A small camera tilts by hand and should click into place every 9 degrees. Design the spring that makes the click.

The datum is the tilt axis, with y to the rear and z up. The camera's cradle carries a toothed sector centred on the axis: tips at 10.25 mm radius, roots at 9.6 mm, 2.4 mm wide. The flanks that hold the camera up are steep and take 2.6 of each 9 degrees. The spring should engage 22.5 degrees below the horizontal, behind the axis.

Its seat is vertical, at y = 11.7, and 15 mm wide in all: a boss of 4.2 mm in the middle and a rib of 1.4 mm at each edge. It reaches down to z = 8, and the boss has a pilot hole for a 2 mm screw at z = 10.5. There is a ceiling at z = 13.3 and a wall at y = 15.

It should hold about 0.1 N m, so that landings don't move the camera but a finger does. It works outdoors, in damp grass. One per craft makes 10,000 a year.

The space behind the sector is only a few millimetres deep, which rules out a coil spring and ball. A flat leaf fits. I use phosphor bronze because it springs well and doesn't rust, blanked from 0.4 mm strip and bent twice.

The leaf is as wide as its seat, 15 mm, and hangs free below it, 11.5 mm down to the nose. Its stiffness is 3 × 110,000 × 0.08/11.5³ = 17 N/mm.

A square vee points at the axis. Its nose has an outside radius of 1.2 mm and bears on the steep flank's tip about 41 degrees off the radius. With 0.65 mm of preload the force is 11 N, and 11 × tan 41° × 10.25 gives the 0.1 N m.

Riding over a tip bends the leaf by 0.94 mm, or about 470 MPa at the seat. Hard-rolled strip takes that without a large margin, so the wear life needs a test.

The model, in CadQuery:

```python
"""Detent leaf. Drawn unloaded, so that its nose reaches into the sector by the preload."""

from math import cos, radians, sin, sqrt, tan
import cadquery as cq

M2_CLEAR = 2.2
DRAFT = 0.7  # degrees; only the default angle of lean(), which the leaf doesn't use
SECTOR_TIP = 10.25
DETENT_ANGLE = -22.5
NOSE_CONTACT = 41
LEAF_SEAT = 11.7
LEAF_SCREW_Z = 10.5
LEAF_T, LEAF_W, LEAF_R, LEAF_TOP, LEAF_TAIL, LEAF_PRELOAD = 0.4, 15, 0.8, 13, 2.8, 0.65


def lean(height, angle=DRAFT):
    return height * tan(radians(angle))


def leaf_line(side=0):
    """(y, z) of the corners of the detent leaf's middle line, or of a line beside it, outward by side: top, root of the vee, nose, tail. The vee is square and points at the tilt axis."""
    reach = SECTOR_TIP + (LEAF_R + LEAF_T) * cos(radians(NOSE_CONTACT)) - LEAF_PRELOAD - (LEAF_R + LEAF_T / 2 - side) * sqrt(2)
    y = LEAF_SEAT - LEAF_T / 2 + side
    nose_y, nose_z = reach * cos(radians(DETENT_ANGLE)), reach * sin(radians(DETENT_ANGLE))
    tail, tail_angle = LEAF_TAIL - side, radians(DETENT_ANGLE - 45)
    return [
        (y, LEAF_TOP),
        (y, nose_z + lean(y - nose_y, 45 + DETENT_ANGLE)),
        (nose_y, nose_z),
        (nose_y + tail * cos(tail_angle), nose_z + tail * sin(tail_angle)),
    ]


outer, inner = leaf_line(LEAF_T / 2), leaf_line(-LEAF_T / 2)

leaf = cq.Workplane("YZ").polyline(outer + inner[::-1]).close().extrude(LEAF_W / 2, both=True)

# The bends: LEAF_R on the hollow side, a leaf's thickness more on the other
for corner, radius in [
    (outer[1], LEAF_R + LEAF_T),
    (inner[1], LEAF_R),
    (outer[2], LEAF_R),
    (inner[2], LEAF_R + LEAF_T),
]:
    leaf = leaf.edges("|X").edges(cq.selectors.NearestToPointSelector((0, *corner))).fillet(radius)

leaf = leaf.faces(">Y").workplane(origin=(0, LEAF_SEAT, LEAF_SCREW_Z)).hole(M2_CLEAR)

result = leaf
```
